In a hollow robot joint, wires pass through a motor shaft that spins at 3,030 rpm. Something must keep them off it, and also carry the slow output's angle up to a sensor. Heights are from the output flange's outer face.

- Output flange: seat 17.96 H6, from −8.5 to −2.8 mm, with a 16 mm wire passage below. The part must turn with it.
- Motor shaft: 19.5 mm bore, from −2 to 97.2 mm. No contact.
- Guide bearing: 18 mm bore, from 110.1 to 114.1 mm, slid on last.
- Magnet ring: 18.04 mm bore, held by an M2 set screw at about 106.7 mm, and adjusted by sliding.
- Plugs 12 mm across are drawn through.
- No load beyond the bearing's drag; 4,500 a year.

Hard-drawn 304 tube needs no coating, which would spoil ground seats. It is faced to 123.1 mm, chamfered and ground.

The outside is 18 mm, which grips the flange's seat by up to 0.04 mm and stays 0.75 mm clear of the spinning shaft all round. A 1 mm wall leaves a 16 mm bore, flush with the passage below, so the plugs pass and meet no step.

The top 5.5 mm is ground 0.01 mm smaller, so that the guide bearing slides on after the ring is set. Both ends have a 0.3 mm chamfer outside.

At the set screw a flat is milled 0.25 mm deep and 4 mm long. The screw's burr then stays below the ground surface, and the magnet ring can still be drawn off for repair.

The model, in build123d:

```python
"""Large cable tube."""

import math
from types import SimpleNamespace
from build123d import *

SHOULDER_HEIGHT = 89.2
SHOULDER_OFFSET = 135.85
BEARING_PLAY = 0.005
LEAD_IN, EDGE = 0.5, 0.3
WASHER_T = 0.5
DOWEL_D = 3
BASE_H = 24
SHEET_T = 2
BOARD_T = 1.6
LOW_POST = 12
LID_POST = 36
STAR_Z = 3.5
SHIM_T = 1
STAR_SPRING_FITTED = 6.6
STAR_CORD = 1
BOARD_Z = LOW_POST + SHEET_T + WASHER_T
BOARD_TOP = BOARD_Z + BOARD_T
SENSOR_H = 0.9
SENSOR_GAP = 0.4
CODE_T = 1.5
DISC_SHIM = 0.5
MAGNET_HUB = 5
TUBE_FLAT = 0.25
TUBE_FLAT_W = 4
DISC_Z, MAGNET_Z = BOARD_Z - SENSOR_H - SENSOR_GAP - CODE_T, BOARD_TOP + SENSOR_H + SENSOR_GAP
MAGNET_SCREW_Z = (CODE_T + MAGNET_HUB) / 2
TUBE_BEARING_Z = BOARD_TOP + 8
TUBE_BEARING_W, TUBE_BEARING_SECTION, TUBE_BEARING_RING, CUP_WALL = 4, 3, 0.9, 1.5
EDGE_EYE_R = 5.3
CABLE_TUBE_WALL = 1
MOUTH_H = 2
SHAFT_GAP = 0.75
HOUSING_WALL = 3.5
SLEEVE_WALL = 3.5
END_PLATE_LIP = 1.2
PORT_STEP = 0.5
RING_T = 1
UPSTAND_T = 1.5


def joint_size(**sizes):
    """One size of joint, with what follows from its sizes. z runs from the output face to the lid, x toward the side port."""
    j = SimpleNamespace(**sizes)
    j.port_r, j.flange_r, j.inner_r = j.r - PORT_STEP, j.r - PORT_STEP / 2, j.r - HOUSING_WALL
    j.ring_seat_r, j.board_r, j.sleeve_r = j.r - 2 * RING_T, j.inner_r - 0.7, j.stator_r + SLEEVE_WALL
    j.shaft_r, j.bearing_r, j.bearing_w = j.bearing[0] / 2, j.bearing[1] / 2, j.bearing[2]
    j.seat_r, j.front_z, j.rear_z = j.bearing_r - j.seat_press, j.hub_z - j.bearing_w, j.shoulder_z - j.bearing_w
    j.plate_z = (j.rear_z - 2 * j.snap_t - LEAD_IN, j.shoulder_z + END_PLATE_LIP)
    j.stack_z = (j.stator_z[0] + j.end_turn, j.stator_z[1] - j.end_turn)
    j.passage_r, j.tube_z = j.tube_r - CABLE_TUBE_WALL, (MOUTH_H - j.nose, j.deck_z + TUBE_BEARING_Z + TUBE_BEARING_W + LEAD_IN)
    j.tube_bearing = (2 * j.tube_r, 2 * (j.tube_r + TUBE_BEARING_SECTION), TUBE_BEARING_W, 2 * (j.tube_r + TUBE_BEARING_RING))
    j.cup_r, j.upstand_r = j.tube_bearing[1] / 2 + CUP_WALL, j.inner_r + UPSTAND_T
    j.shaft_bore, j.shaft_end_z = 2 * (j.tube_r + SHAFT_GAP), j.deck_z + DISC_Z - DISC_SHIM
    j.spring_z = j.deck_z + STAR_Z - STAR_SPRING_FITTED
    j.clip_z = (j.spring_z - SHIM_T - j.clip_t, j.deck_z + STAR_Z + SHEET_T + SHIM_T)
    j.star_ring, j.star_ring_z = (j.bearing[0] - 1.5 * STAR_CORD, STAR_CORD), j.deck_z + STAR_Z + SHEET_T / 2
    j.grommet_at, j.lid_seat = (j.board_r - EDGE_EYE_R, j.plug_way), j.deck_z + LID_POST
    j.port = Pos(j.port_x, 0, j.axis_z) * Rot(0, 90, 0)
    j.rim = Pos(0, 0, j.rim_z) * Rot(0, -j.slant, 0)
    return j


LARGE = joint_size(
    name="Large", r=58, axis_z=SHOULDER_HEIGHT - BASE_H, port_x=SHOULDER_OFFSET - SHOULDER_HEIGHT + BASE_H, blend=12,
    flange_t=2.5, face_z=8, rim_z=101.3, slant=21, lid_z=132.5, lid_tilt=4, posts=(45, 135, 225, 315), post_r=50, post_screw=3,
    lid_rows=[(0, 58.8), (0.2, 58.4), (0.4, 57.9), (0.7, 56.4), (0.87, 54), (0.96, 50.5), (1, 45)],  # share of the height, radius
    screw=4, seam_r=51, seam_angles=[a for a in range(0, 360, 30) if a % 180],
    twist=10, keyhole=8.8, seam_screw=10, seam_dowel=DOWEL_D, dowel_at=(51, 0), pilot_r=45, pilot_h=3, port_ring=14,  # bayonet seam
    nose=10.5, hub_z=5, hub_r=45, head_z=1.5, counterbore=8, flange_screw=20, gear_screw=35, screws=12,  # output flange
    gear=25, gear_r=55, ring_r=42.5, ring_bolt_r=38.5, ring_bolts=16, ring_z=15, gear_z=39, brim_t=3.3, shoulder_z=42,  # gear unit
    spline_r=31.8, spline_t=0.8, roller=4, seal_w=4.5, o_ring=(66, 1.5), brim_ring=(92, 1.5), brim_groove=(2, 1.15), cam_seat_r=14,
    bearing_name=6805, bearing=(25, 37, 7, 28.8), seat_press=0.01, bearing_waves=4, snap_r=19.1, snap_w=2.3, snap_t=1.5, tube_r=9, tube_press=0.02,  # shaft
    clip_t=1.2, groove_r=11.95, shim_r=17.5, spring_strip=0.6, spring_load=340, code_r=17.25, sensor_r=13.5,  # brake and encoders
    stator_r=40, stator_bore_r=23.5, stator_z=(44, 80), end_turn=6, trough_z=57, deck_z=86, deck_t=4,  # motor
    board_posts=(55, 125, 215, 325), post_flats=5.5, spot_d=8, lugs=(50, 58, 58, 50),
    support=(55, 125), branch_r=36, eye_slot=295, star_hub_r=18.5, star_arm=(17, 3.5), star_fillet=16, star_catch=2.6, pin_rib=13,
    brake_at=(45.5, 90), lead_at=(48, 270), plug_way=25, coil_lead=270,  # radius and angle
    plugs={"J1": (28, -5, 90, "Nano-Fit 2x3"), "J2": (37, 4, 90, "Nano-Fit 2x3"), "J3": (20.5, -7, 90, "DF13 3"), "J4": (28, 12, 90, "DF13 3"),
           "J5": (0, -35, 0, "MR30 3"), "J7": (-28, 15, 0, "Nano-Fit 2x2")},  # x, y, turn, kind
    motor_wire="AWG16 PTFE flex", motor_amps=11, lead_hold_r=52, lead_to_hold=24, fuses=dict(J7=8), wire_turn=24,
    free=dict(J1=39, J2=34, J3=34, J4=25, J5=56, J6=18, J7=42),  # wire lengths behind the plugs
    rated=108, peak=150, motor="48 V, 1.5 N m rated, 2.2 N m peak, 0.14 N m/A",
    grams=dict(outer=560, inner=290, ring=175, flexspline=165, generator=150, seal=8, stator=720, rotor=240))
CUT = Mode.SUBTRACT


def chamfered(corners):
    """An outline from corners (r, z) or (r, z, chamfer)."""
    points = []
    for k, (r, z, *size) in enumerate(corners):
        if not size:
            points.append((r, z))
        for other in (corners[k - 1], corners[(k + 1) % len(corners)]) if size else ():
            share = size[0] / math.dist((r, z), other[:2])
            points.append((r + (other[0] - r) * share, z + (other[1] - z) * share))
    return points


def half_section(corners):
    with BuildSketch(Plane.XZ) as section:
        Polygon(*chamfered(corners), align=None)
    return section.sketch


def ring_section(r0, r1, z0, z1):
    return half_section([(r0, z0), (r1, z0), (r1, z1), (r0, z1)])


def cable_tube_profile(j, stock=0):
    (z0, z1), r = j.tube_z, j.tube_r + stock
    return [(j.passage_r, z0), (r, z0, EDGE + stock), (r, z1, EDGE + stock), (j.passage_r, z1)]


def tube_seats(j):
    """Radius, from, to: the body, which is pressed into the flange, and the journal that slides in the top bearing."""
    journal_z = j.deck_z + TUBE_BEARING_Z - 1
    return [(j.tube_r, j.tube_z[0], journal_z), (j.tube_r - BEARING_PLAY, journal_z, j.tube_z[1])]


j = LARGE

journal_r, *journal_z = tube_seats(j)[1]
with BuildPart() as tube:
    revolve(half_section(cable_tube_profile(j)))
    revolve(ring_section(journal_r, j.shaft_r, *journal_z), mode=CUT)
    with Locations((j.tube_r, 0, j.deck_z + MAGNET_Z + MAGNET_SCREW_Z)):  # the flat for the magnet ring's set screw
        Box(2 * TUBE_FLAT, j.tube_r, TUBE_FLAT_W, mode=CUT)

result = tube.part
```
